One motor, at the left of our bench pick and place machine, moves the gantry through two toothed belts. Design the shaft that joins them.

Measure x in mm from the coupling's middle, to the right:
- Coupling: bore 8, ends at 12.5, M4 set screw at 7. The motor's own shaft ends at -1.
- Four ball bearings, bore 8, 6 wide, start at 42.5, 69.5, 588.5 and 615.5. They are already in their posts when the shaft is pushed in from the right.
- Two pulleys, bore 8, fill 16.5 to 41.5 and 622.5 to 647.5. Their belts run at 32.5 and 631.5, their M4 set screws sit at 20 and 644.

The gantry takes 100 N in work and 190 N at peak, shared by the belts; one turn moves it 60 mm. At 100 N the far belt may lag by 0.1 mm. Indoor use, 15 to 35 °C. Quantity: 600 a year.

The shaft has to slide through four bearings, so it has one diameter from end to end and no shoulders. It is turned from stainless 303, which cuts freely and needs no plating, then ground to 7.97 mm. The 0.03 mm below the bearings' bore leaves a film for retaining compound, which fixes the inner rings.

It is 646.5 mm long. The left end stops 2 mm short of the motor's shaft, and the right end is flush with the pulley's hub.

Twist decides whether 8 mm is enough. The far belt takes 50 N x 9.55 mm = 0.48 N m. Over 599 mm that winds the shaft up by 0.009 rad, or 0.09 mm at the belt, just inside the limit.

The set screws bear on flats about 0.5 mm deep. One flat, 26 mm long, serves both the coupling and the left pulley; one of 10 mm serves the right pulley. Both end at least 15 mm from a bearing and face the same way, so they are milled in line.

The part in build123d (millimetres):

```python
"""Cross shaft, along z. Its left end is z = 0, which is x = 1 from the coupling's middle; POST_X and COUPLING_X are measured from the machine's middle."""

from build123d import *

UP = (0, 0, 1)
DOWN = (0, 0, -1)
RIGHT = (1, 0, 0)
CUT = Mode.SUBTRACT
PITCH = {2: 0.4, 3: 0.5, 4: 0.7, 5: 0.8, 10: 1}
POINT = 0.3  # a drill's point over its diameter
FLANGE_698 = (22, 1.5)
SHAFT_FLAT, SHAFT_CHAMFER, END_THREAD, END_DRILLED = 0.5, 0.3, 12, 14
PULLEY_HALF = 9
PULLEY_HUB = 16
PULLEY_GAP = 1
BELT_OFF = PULLEY_HALF + PULLEY_GAP  # from the bearing's face to the belt's middle
SHAFT_D = 8
POST_X = 273
POST_W = 30
HUB_W = POST_W + 2 * FLANGE_698[1]
HUB_FACE = POST_X + HUB_W / 2
COUPLING_X = -332
BONDED_D = SHAFT_D - 0.03  # shafts that are set in their bearings with retaining compound
CROSS_SHAFT_L = HUB_FACE + BELT_OFF + PULLEY_HUB - COUPLING_X - 1
CROSS_SHAFT_FLATS = [(0, 26), (CROSS_SHAFT_L - 10, CROSS_SHAFT_L)]


def facing(point, way):
    """A frame at a point with its z along a way; its x points up where the way is level."""
    return Location(Plane(point, x_dir=RIGHT if way[2] else UP, z_dir=way))


CENTRE = [(0, 0)]


def outline(corners):
    """A face through corners (u, v), or (u, v, radius) where they are rounded."""
    face = Face(Wire.make_polygon([c[:2] for c in corners]))
    face = face if face.normal_at().Z > 0 else Face(Wire.make_polygon([c[:2] for c in corners[::-1]]))
    for u, v, radius in (c for c in corners if len(c) > 2):
        face = face.fillet_2d(radius, [face.vertices().sort_by_distance((u, v, 0))[0]])
    return face


def block(x0, x1, y0, y1, z0, z1, mode=Mode.ADD):
    with Locations(((x0 + x1) / 2, (y0 + y1) / 2, (z0 + z1) / 2)):
        Box(abs(x1 - x0), abs(y1 - y0), abs(z1 - z0), mode=mode)


def rod(d, start, end, mode=Mode.ADD, axis="z", at=CENTRE):
    """Round bosses or bores along an axis."""
    middle = (start + end) / 2
    with Locations(*[{"x": (middle, u, v), "y": (u, middle, v), "z": (u, v, middle)}[axis] for u, v in at]):
        Cylinder(d / 2, abs(end - start), rotation={"x": (0, 90, 0), "y": (90, 0, 0), "z": (0, 0, 0)}[axis], mode=mode)


def turned(profile, mode=Mode.ADD):
    """Revolves a profile (radius, z) about z."""
    add(Solid.revolve(Plane.XZ * outline(profile), 360, Axis.Z), mode=mode)


def drill(d, depth):
    """A blind hole down from z = 0, with its point."""
    turned([(0, 0), (d / 2, 0), (d / 2, -depth), (0, -depth - POINT * d)], CUT)


def tapped_ends(length, ends, thread):
    """Threads in the ends of a shaft: 0 the first, 1 the other."""
    for end in ends:
        with Locations(facing((0, 0, end * length), UP if end else DOWN)):
            rod(thread, 0, -END_THREAD, CUT)
            drill(thread - PITCH[thread], END_DRILLED)


d = BONDED_D
length = CROSS_SHAFT_L
flats = CROSS_SHAFT_FLATS
tapped = ()
thread = 5

with BuildPart() as part:
    rod(d, 0, length)
    chamfer(part.edges().filter_by(GeomType.CIRCLE), SHAFT_CHAMFER)
    for start, end in flats:
        block(SHAFT_D / 2 - SHAFT_FLAT, d, -d, d, start, end, CUT)
    tapped_ends(length, tapped, thread)

result = part.part
```
